This rail closes the top of a wooden clock frame and traps a glass pane. Datum: the middle of its underside.

- It rests on two columns, 20.5 wide x 27 deep, centred 64.75 to left and right.
- From each column stand two 6 mm beech dowels, 6.5 high, placed 6.5 in front of and behind the centre line.
- The pane, 119 wide and 4 thick on the centre line, rises 3 above the underside. It must never be loaded from above.
- Someone may lean on the middle with 100 N.
- No fixing may show from above or in front.
- The plan may be up to 175 x 50, and the height up to 25.
- Indoor use, furniture finish, 20,000 a year.

The load and the glass settle the thickness. At 10.5, with a 4 mm groove, 6.5 of wood is left over the pane. Counting that alone, 100 N in the middle of the 109 mm span bends it about 0.25 mm, and the groove leaves 1 mm above the glass.

I rout it from beech, 159 x 41 with the grain along it, then stain and lacquer it. The 5 mm rounds above and below make almost a full half-round edge.

The dowel holes are blind, 7 deep for 6.5 of dowel, with 3.5 left above them so that nothing shows on top. The groove is 4.5 wide and stops at 125.5, hidden over the columns. Its rounded ends lie beyond the pane's corners.

The model, in FreeCAD:

```python
"""Top rail."""

import FreeCAD as App
import Part
from FreeCAD import Vector

BOARD_L = 159
BOARD_W = 41
RAIL_T = 10.5
EDGE_R, CORNER_R = 5, 1.5
COLUMN_W = 20.5
COLUMN_X = 64.75
PANE_T = 4
PANE_ROOM, GROOVE_W = 1, PANE_T + 0.5
COLUMN_GROOVE, BOARD_GROOVE = 6, 4  # depths
PANE_W = 2 * (COLUMN_X - COLUMN_W / 2 + COLUMN_GROOVE - PANE_ROOM)
GROOVE_L = PANE_W + 2 * PANE_ROOM + GROOVE_W
FIXING_Y = 6.5  # two dowels above and two screws below each column
FIXINGS = [(-COLUMN_X, -FIXING_Y), (-COLUMN_X, FIXING_Y), (COLUMN_X, FIXING_Y), (COLUMN_X, -FIXING_Y)]
WOOD_DOWEL_D = 6
DOWEL_IN_RAIL = 6.5
RAIL_BORE = DOWEL_IN_RAIL + 0.5

board = Part.makeBox(BOARD_L, BOARD_W, RAIL_T, Vector(-BOARD_L / 2, -BOARD_W / 2, 0))
upright = [e for e in board.Edges if e.BoundBox.ZLength > RAIL_T / 2]
level = [e for e in board.Edges if e.BoundBox.ZLength < RAIL_T / 2]
outline = board.makeFillet(CORNER_R, upright)

r = GROOVE_W / 2
x = GROOVE_L / 2 - r
slot = Part.Wire([
    Part.LineSegment(Vector(-x, -r, 0), Vector(x, -r, 0)).toShape(),
    Part.Arc(Vector(x, -r, 0), Vector(x + r, 0, 0), Vector(x, r, 0)).toShape(),
    Part.LineSegment(Vector(x, r, 0), Vector(-x, r, 0)).toShape(),
    Part.Arc(Vector(-x, r, 0), Vector(-x - r, 0, 0), Vector(-x, -r, 0)).toShape(),
])
groove = Part.Face(slot).extrude(Vector(0, 0, BOARD_GROOVE))
bores = [Part.makeCylinder(WOOD_DOWEL_D / 2, RAIL_BORE, Vector(px, py, 0)) for px, py in FIXINGS]

rail = board.makeFillet(EDGE_R, level).common(outline).cut([groove] + bores).removeSplitter()

result = rail
Part.show(result)
```
